The lift of a wafer prealigner hangs on one ball screw. I need the stand that holds the screw's fixed end and the motor beside it, with the belt running underneath.

Datum: the screw's axis on the base's top face; x right, y rear, z up, mm.

- Screw: two flanged bearings, 6 x 13 x 5, flanges 15 x 1.1. Outer flange faces: z 22.5 and 36.
- Motor: 42 mm square, 0.44 kg with its brake, standing face down at z 28, shaft at x -54. Pilot 22 mm, M3 threads 31 mm apart both ways. Belt travel: 2 mm in x.
- Belt and 21 mm pulleys: below z 18.
- Base: M4 screws from below at x -77.5 and 16.5, y ±16.

The brake can hold up to 79 N along the screw, up or down. Room in x: -82.5 (cover) to 21 (bushing). 300 a year, indoors.

The belt has to pass beneath the bearings, so the part is a bridge: a 5.5 mm deck on two 7 mm legs, 101 x 44 mm in plan. One milled piece of 6061-T6 keeps the bearing bore square to the feet. It is anodised, with the fits masked.

A 22 mm boss holds both bearings in one straight 13 mm bore. Their flanges sit in recesses at its two ends, the upper taking push down and the lower taking pull up. 

The screw stands 13 mm from one leg and 74 mm from the other. Taken as a simple beam, the deck sees 79 x 13 x 74 / 87 = 870 N mm. Beside the bearing recess that gives 870 / (28.6 x 5.5² / 6) = 6 N/mm², without counting the boss.

The motor's pilot and four screws sit in slots 2 mm longer than they are wide, for the belt's tension.

The model, in FreeCAD:

```python
"""Lift bridge. Carries the ball screw's fixed bearings and, in slots, the lift motor; the belt runs under it"""

import FreeCAD as App
import Part
from FreeCAD import Vector

BASE_Z = 7
BALL_SCREW = (-5, 55)
LIFT_CENTRES = 54
NEMA17 = 31
DECK_Z, DECK_T, BOSS_Z, BOSS_D = 29.5, 5.5, 43, 22
LIFT_TENSION = 2
SCREW_BEARING, SCREW_FLANGE, FLANGE_RECESS = (6, 13, 5), (15, 1.1), 15.4  # F686
BRIDGE_ENDS, BRIDGE_LEG, BRIDGE_HALF = (-81, 20), 7, 22  # x from the ball screw
BRIDGE_FOOT = [(BALL_SCREW[0] + x, BALL_SCREW[1] + y) for x in (BRIDGE_ENDS[0] + BRIDGE_LEG / 2, BRIDGE_ENDS[1] - BRIDGE_LEG / 2) for y in (-16, 16)]
MOTOR_PILOT = 22.2
RING_PRESS = 0.005
PITCH = {1.6: 0.35, 2: 0.4, 2.5: 0.45, 3: 0.5, 4: 0.7, 6: 1}
CLEAR = {1.6: 1.8, 2: 2.4, 2.5: 2.9, 3: 3.4, 4: 4.5, 6: 6.6}
FOOT_THREAD = (4, 9)
UP = Vector(0, 0, 1)
DOWN = Vector(0, 0, -1)


def grid(wide, long, centre=(0, 0)):
    return [(centre[0] + a * wide / 2, centre[1] + b * long / 2) for a in (-1, 1) for b in (-1, 1)]


def about(points, origin):
    return [(a - origin[0], b - origin[1]) for a, b in points]


def at_z(points, z):
    return [(x, y, z) for x, y in points]


def block(xs, ys, zs):
    """A box between limits."""
    return Part.makeBox(xs[1] - xs[0], ys[1] - ys[0], zs[1] - zs[0], Vector(xs[0], ys[0], zs[0]))


def disc(d, start, end):
    return Part.makeCylinder(d / 2, end - start, Vector(0, 0, start))


def slots(shape, points, length, width, start, end):
    r, h = width / 2, (length - width) / 2
    for x, y in points:
        at = Vector(x, y, start)
        a, b = at + Vector(-h, -r, 0), at + Vector(h, -r, 0)
        c, d = at + Vector(h, r, 0), at + Vector(-h, r, 0)
        wire = Part.Wire([
            Part.LineSegment(a, b).toShape(),
            Part.Arc(b, at + Vector(h + r, 0, 0), c).toShape(),
            Part.LineSegment(c, d).toShape(),
            Part.Arc(d, at + Vector(-h - r, 0, 0), a).toShape(),
        ])
        shape = shape.cut(Part.Face(wire).extrude(Vector(0, 0, end - start)))
    return shape


def drill(shape, points, way, d, depth):
    for p in points:
        shape = shape.cut(Part.makeCylinder(d / 2, depth, Vector(*p), way))
    return shape


def tap(shape, points, way, m, depth):
    """A blind thread; the tap drill runs two pitches further."""
    shape = drill(shape, points, way, m, depth)
    return drill(shape, points, way, m - PITCH[m], depth + 2 * PITCH[m])


(left, right), deck = BRIDGE_ENDS, DECK_Z - BASE_Z
motor, top = (-LIFT_CENTRES, 0), BOSS_Z - BASE_Z

bridge = block(BRIDGE_ENDS, (-BRIDGE_HALF, BRIDGE_HALF), (0, deck + DECK_T))
bridge = bridge.cut(block((left + BRIDGE_LEG, right - BRIDGE_LEG), (-BRIDGE_HALF, BRIDGE_HALF), (0, deck)))
bridge = bridge.fuse(disc(BOSS_D, deck, top)).removeSplitter()
bridge = bridge.cut(disc(SCREW_BEARING[1] - RING_PRESS, deck, top))
for z, way in ((deck, UP), (top, DOWN)):
    bridge = drill(bridge, [(0, 0, z)], way, FLANGE_RECESS / 1, SCREW_FLANGE[1])
bridge = slots(bridge, [motor], MOTOR_PILOT + LIFT_TENSION, MOTOR_PILOT, deck, top)
bridge = slots(bridge, grid(NEMA17, NEMA17, motor), CLEAR[3] + LIFT_TENSION, CLEAR[3], deck, top)
bridge = tap(bridge, at_z(about(BRIDGE_FOOT, BALL_SCREW), 0), UP, *FOOT_THREAD)

result = bridge.removeSplitter()
Part.show(result)
```
